Plugs and terminals in the foot of a palletizing robot lie in a tray that must open for service and keep out hose water and, to IP67, dust and brief immersion. About the centre of its 172 x 664 mm opening, the machined ledge for the lid reaches 184 mm to the rear, 113 mm to the front and 358 mm to each side, and lies 24 mm below the tray's top; it has sixteen M6 threads, seven each in rows 101 mm behind and 100 mm ahead of the centre at 115 mm pitch, and one at each end, 345 mm out. A 3 mm foam gasket on the ledge is squeezed to 2 mm by spacer rings at the screws. Make 400 a year.

What this lid must do is stay flat between screws, so that the foam remains squeezed all round. The ledge is already machined and the lid lies sunk below the tray's top, so it needs no rim, fold or pressing. A flat blank is enough, cut by laser from DC01 with no tool to pay for.

I make it 3 mm thick, to press on the gasket over the 115 mm between screws. It measures 293 x 712 mm with 12 mm corners. That leaves 2 mm to the ledge's walls at the rear and sides, so it drops in after painting, and it overlaps the opening by at least 24 mm all round for the gasket.

Sixteen 7 mm holes give the M6 screws half a millimetre of play each way, which takes up the spread over a long pattern. Paint protects the steel.

The model, in FreeCAD:

```python
"""Tray cover. X points forward, and Z up from its underside; the centre of the tray's opening lies at X -513, Y 0."""

import FreeCAD as App
import Part
from FreeCAD import Vector

TRAY_FRONT = -400
TRAY_HALF = 360


def oblong(x0, x1, y0, y1, r, thickness):
    box = Part.makeBox(x1 - x0, y1 - y0, thickness, Vector(x0, y0, 0))
    uprights = [e for e in box.Edges if abs(e.Vertexes[0].Z - e.Vertexes[1].Z) > thickness / 2]
    return box.makeFillet(r, uprights)


TRAY_SCREWS = [*[(x, 115 * k) for x in (-614, -413) for k in range(-3, 4)], (-513, -345), (-513, 345)]
LID_T = 3

blank = oblong(-695, TRAY_FRONT - 2, 4 - TRAY_HALF, TRAY_HALF - 4, 12, LID_T)
holes = [Part.makeCylinder(7 / 2, LID_T + 2, Vector(x, y, -1)) for x, y in TRAY_SCREWS]

result = blank.cut(holes)
Part.show(result)
```
